A gripper's finger swings on this pin, which stays fixed in the housing. Measure from the finger's front face.

- Finger: bronze bushes of 20 mm bore, centred at 9.6 and 50.4 mm.
- Housing: front wall from 20 to 40 mm, bored 20 mm; rear wall with a 20 mm seat from 62 to 76 mm and a 16 mm hole behind it.
- A washer across the finger's front face stops the pin from coming out; it turns with the finger and must not rub.
- An M6 set screw in the rear wall, at 70 mm, must keep the pin from turning.
- Both bushes are greased from behind, through an M8 nipple.
- Loads: 6.2 kN on the front bush, 9.3 kN on the rear one.
- Inserted from the front. Hot and dusty.
- 300 a year.

The front bush overhangs the wall, and that bends the pin most. Taken to the wall's middle, 6.2 kN × 20.4 mm is 126 N m, or about 164 MPa in a 20 mm pin with a 6.8 mm bore. 16MnCr5 carries this with room to spare, and its case at 58 HRC resists wear by the bushes.

The pin is 75.5 mm long. Seated at the rear, it ends 0.5 mm behind the finger's face, so the washer does not rub. The diameter is 19.96 mm.

A flat 11 mm long at the rear takes the set screw. The rear end stays soft for that flat and for the nipple's thread. From there a 70 mm bore leads grease to two 3 mm cross holes, one under the middle of each bush. The pin is turned, drilled, hardened and then ground.

The part in CadQuery (millimetres):

```python
"""Pivot pin. Origin: on its front end. The flat and the grease holes face -y."""

import cadquery as cq
from math import radians, tan


def tand(angle):
    return tan(radians(angle))


RUNNING = 0.04  # off the pin's diameter, so that the bushes turn on it
LEAD_IN = 0.5
M8 = 8
SLOT = 22
PIVOT_D = 20
PIVOT_SEAT = 14
CHEEK = 19
FORK = 22
REAR_CHEEK = 20
BUSH_SUNK = 0.2
PIN_FLOAT = 0.5
FINGER_REAR = REAR_CHEEK / 2
FINGER_FRONT = FINGER_REAR - REAR_CHEEK - FORK - CHEEK
FORK_FRONT, FORK_REAR = FINGER_FRONT + CHEEK, -FINGER_REAR
BUSH_L = CHEEK - BUSH_SUNK
PIN_FLAT = 8.5
PIN_FLAT_L = 11
GREASE_WAY = 70
GREASE_HOLE = 3
NIPPLE_TAPPED = 9
PIN_FRONT = FINGER_FRONT + PIN_FLOAT
PIVOT_PIN_L = SLOT / 2 + PIVOT_SEAT - PIN_FRONT
GREASE_AT = [y - PIN_FRONT for y in (FORK_FRONT - BUSH_L / 2, FORK_REAR + BUSH_L / 2)]
M8_CORE = 6.8
DRILL_POINT = 140


def drilled(d, depth):
    """The room of a drilled hole with its point, from z = 0 downward."""
    return (
        cq.Workplane("XZ")
        .polyline([(0, 0), (0, -depth), (d / 2, d / 2 / tand(DRILL_POINT / 2) - depth), (d / 2, 0)])
        .close()
        .revolve(360, (0, 0, 0), (0, 1, 0))
    )


flat = (
    cq.Workplane("XY")
    .box(PIVOT_D, PIVOT_D, PIN_FLAT_L, centered=(True, False, False))
    .translate((0, -PIN_FLAT - PIVOT_D, PIVOT_PIN_L - PIN_FLAT_L))
)
grease_holes = (
    cq.Workplane("XZ")
    .pushPoints([(0, z) for z in GREASE_AT])
    .circle(GREASE_HOLE / 2)
    .extrude(PIVOT_D)
)

pin = (
    cq.Workplane("XY")
    .circle((PIVOT_D - RUNNING) / 2)
    .extrude(PIVOT_PIN_L)
    .edges("%CIRCLE")
    .chamfer(LEAD_IN)
    .cut(flat)
    .faces(">Z")
    .workplane(origin=(0, 0, PIVOT_PIN_L))
    .hole(M8, NIPPLE_TAPPED)
    .cut(drilled(M8_CORE, GREASE_WAY).translate((0, 0, PIVOT_PIN_L)))
    .cut(grease_holes)
)

result = pin
```
